A locker door on a delivery van is a light sandwich: two 1.5 mm aluminium faces, 640 × 899 mm, bonded to a filling. This is the filling. Datum: door centre, hinges toward −x, y up.

- An edge profile with a 28.6 mm slot grips the finished sandwich and its glue.
- Hinge screws pass through 12 mm metal sleeves at (−244, −406), (−244, −364), (−176, −385), (−244, 285), (−244, 327) and (−176, 306).
- The handle and key unit reaches 23.5 mm in behind the outer face, between x = 107 and 229 and y = −162 and 99. A lamp sits at (168, 127).
- A 40 × 100 mm steel plate, 5 mm thick and with 6 mm corners, lies against the inner face at (288, −23).
- Two doors of each van hinge on the other side, as mirror images.
- 1,200 a year; rain and sun.

The filling only has to keep two stiff faces apart and carry shear between them, so rigid foam board is enough and keeps the door light. With two 1.5 mm faces, 25 mm of foam makes 28 mm, which leaves 0.6 mm in the edge slot for glue.

Every opening goes right through. The steel plate needs only 5 mm of depth, but a blind pocket would make the board handed. Cut through, the same board is turned over for the mirrored doors, and one routing program serves all four.

The handle's opening is 150 × 310 mm with 10 mm corners. It clears the unit by 8 mm or more and includes the lamp. The plate's opening is 41 × 101 mm, with 24.5 mm of foam left between the two and 11.5 mm out to the edge. Six 12.2 mm holes take the sleeves, which carry the screws' clamping force so that the foam is not crushed.

CAD program (build123d, mm):

```python
"""Door core."""

import math
from build123d import *

CORE_T = 25
DOOR_W = 686
DOOR_H = 945
SEAL_W = 21
EDGE_T = 2
LEAF_PANEL = (DOOR_W - 2 * (SEAL_W + EDGE_T), DOOR_H - 2 * (SEAL_W + EDGE_T))
HINGE_YS = (-385, 306)
PIN_X = 11
STRAP_SCREWS = [(110, -21), (110, 21), (178, 0)]
LOCK_AT = (DOOR_W / 2 - 175, -23)
FLAP_Y = -90
LED_Y = 150
PULL_X = -20
PULL_D = 8
KEEPER_X = DOOR_W / 2 - 33
PANEL_PLAY = 0.5
ADD = Mode.ADD
CUT = Mode.SUBTRACT


def sin(degrees):
    return math.sin(math.radians(degrees))


def tan(degrees):
    return math.tan(math.radians(degrees))


def joined(arcs):
    """The face inside a round of corners (one point) and arcs (three points), with straight lines between them."""
    edges = []
    for arc, after in zip(arcs, arcs[1:] + arcs[:1]):
        if len(arc) == 3:
            edges.append(Edge.make_three_point_arc(*arc))
        if (Vector(after[0]) - Vector(arc[-1])).length > 1e-6:
            edges.append(Edge.make_line(arc[-1], after[0]))
    face = Face(Wire(edges))
    return face if face.normal_at().Z > 0 else -face


def outline(*corners):
    """A face through corners (x, y); a third number is that corner's radius."""
    points, arcs = [Vector(c[0], c[1]) for c in corners], []
    for k, (corner, p) in enumerate(zip(corners, points)):
        if len(corner) < 3 or not corner[2]:
            arcs.append([p])
            continue
        a, b = (points[k - 1] - p).normalized(), (points[(k + 1) % len(points)] - p).normalized()
        half = a.get_angle(b) / 2
        reach = corner[2] / tan(half)
        arcs.append([p + a * reach, p + (a + b).normalized() * (corner[2] / sin(half) - corner[2]), p + b * reach])
    return joined(arcs)


def rect(w, h, r=0, x=0, y=0):
    return outline(*[(x + sx * w / 2, y + sy * h / 2, r) for sx, sy in ((-1, -1), (1, -1), (1, 1), (-1, 1))])


def disc(d, x=0, y=0):
    return Face(Wire.make_circle(d / 2, Plane((x, y, 0))))


def across(axis, at):
    """The sketch plane across an axis: (y, z) for x, (x, z) for y, (x, y) for z."""
    return {"x": Plane.YZ.offset(at), "y": Plane.XZ.offset(-at), "z": Plane.XY.offset(at)}[axis]


def slab(face, axis, a, b, mode=ADD):
    """Extrudes a sketch along an axis from a to b."""
    extrude(across(axis, a) * face, amount=b - a, dir={"x": (1, 0, 0), "y": (0, 1, 0), "z": (0, 0, 1)}[axis], mode=mode)


def rod(d, axis, a, b, *centres, mode=ADD):
    for centre in centres or [(0, 0)]:
        slab(disc(d, *centre), axis, a, b, mode)


def holes(d, axis, a, b, *centres):
    rod(d, axis, a, b, *centres, mode=CUT)


PIN_AT = DOOR_W / 2 + PIN_X
STRAP_HOLES = [(x - PIN_AT, y + hinge) for x, y in STRAP_SCREWS for hinge in HINGE_YS]
KEEPER_SCREWS, KEEPER_BACKING, SLEEVE_D = [(-22, -18), (-22, 18)], (40, 100), 12
KEEPER_HOLES = [(KEEPER_X + x, LOCK_AT[1] + y) for x, y in KEEPER_SCREWS]
t = CORE_T
pocket = True

with BuildPart() as layer:
    slab(rect(*LEAF_PANEL), "z", -t / 2, t / 2)
    holes(SLEEVE_D + 0.2 if t == CORE_T else 6.6, "z", -t, t, *STRAP_HOLES)
    if pocket:
        slab(rect(150, 310, 10, LOCK_AT[0], LOCK_AT[1] + 8), "z", -t, t, CUT)
    else:
        holes(8, "z", -t, t, (LOCK_AT[0], LOCK_AT[1] + LED_Y))
        holes(PULL_D + PANEL_PLAY, "z", -t, t, (LOCK_AT[0] + PULL_X, LOCK_AT[1] + FLAP_Y))
        holes(5.5, "z", -t, t, *KEEPER_HOLES)
    if t == CORE_T:
        slab(rect(KEEPER_BACKING[0] + 1, KEEPER_BACKING[1] + 1, 6, KEEPER_HOLES[0][0], LOCK_AT[1]), "z", -t, t, CUT)

result = layer.part
```
